Four tubes a robot carry the roller brushes of a pool cleaner, 20,000 a year in all. Each spans 152 mm between two end pieces. From either end a spigot 38.9 mm across enters by 8 mm; it has two opposite barbs, 8 mm wide and 0.7 mm high, whose shoulders lie 4.6 mm in from the tube's end and must snap home. The driven end piece also has two opposite keys, 2.8 mm wide and 6 mm long, at 90° to its barbs. A rubber brush sleeve with a 43 mm bore, 2.7 mm thick and 139 mm long, is stretched over the outside and must not slip. A jammed brush can put 5.1 N m through the keys. The tube runs flooded, in sandy water.

Keys, barbs and sleeve set the two diameters: a 39 mm bore for the spigots and 44 mm outside, which stretches a 43 mm sleeve by 1 mm. The wall between them is 2.5 mm.

That stretch is too little for a jammed brush. With a modulus of 4 MPa for the rubber and a wet friction of 0.5, the sleeve presses on the tube with 2π x 4 x 1/43 x 2.7 x 139 = 220 N and holds 220 x 0.5 x 0.022 = 2.4 N m, less than half of the 5.1 N m. I therefore ask the sleeve's designer for a 40 mm bore at the same thickness and length. Stretched by 4 mm, that sleeve presses with 2π x 4 x 4/40 x 2.7 x 139 = 940 N and holds 940 x 0.5 x 0.022 = 10 N m, twice what a jammed brush puts on it. It slides on over a cone, wetted with alcohol, which then dries off.

At 5.1 N m each key pushes with 5.1/(2 x 0.0208) = 123 N on 2.5 x 6 mm, or 8 MPa. PVC carries that and takes up almost no water.

A sawn extrusion would still need notches and windows cut at both ends. At 20,000 a year I injection-mould the tube with all of them in it. Two halves close round a core from each end. The bore therefore narrows to 37.6 mm at mid-length, so each core draws out.

Two windows at each end, 8.6 mm wide, start 4.5 mm in, so the barbs snap with 0.1 mm to spare. The key notches are 3 mm wide and 6.3 mm deep, at one end only.

The model, in CadQuery:

```python
"""Roller tube. Z is its axis, counted from the robot's middle: the tube runs from z = 11 to its driven end at z = 163."""

import math
import cadquery as cq

TUBE_R, TUBE_BORE, TUBE_IN, TUBE_OUT, SEAT = 22, 19.5, 11, 163, 8


def slope(degrees):
    return math.tan(math.radians(degrees))


BARB_HALF = 4
BARB_DEPTH = 4.6


def key_notches():
    depth = 6.3
    foot = 1.5 - depth * slope(1)
    return (
        cq.Workplane("YZ")
        .polyline([(-1.5, TUBE_OUT), (1.5, TUBE_OUT), (foot, TUBE_OUT - depth), (-foot, TUBE_OUT - depth)])
        .close()
        .extrude(TUBE_R + 1, both=True)
    )


def barb_slots():
    near = BARB_DEPTH - 0.1
    middle = (near + SEAT) / 2
    return (
        cq.Workplane("XZ")
        .pushPoints([(0, TUBE_IN + middle), (0, TUBE_OUT - middle)])
        .rect(2 * (BARB_HALF + 0.3), SEAT - near)
        .extrude(30, both=True)
    )


tube = (
    cq.Workplane("XZ")
    .polyline([
        (TUBE_R, TUBE_IN),
        (TUBE_R, TUBE_OUT),
        (TUBE_BORE, TUBE_OUT),
        (TUBE_BORE, TUBE_OUT - SEAT),
        (TUBE_BORE - 0.7, (TUBE_IN + TUBE_OUT) / 2),
        (TUBE_BORE, TUBE_IN + SEAT),
        (TUBE_BORE, TUBE_IN),
    ])
    .close()
    .revolve(360, (0, 0, 0), (0, 1, 0))
    .cut(key_notches())
    .cut(barb_slots())
)

result = tube
```
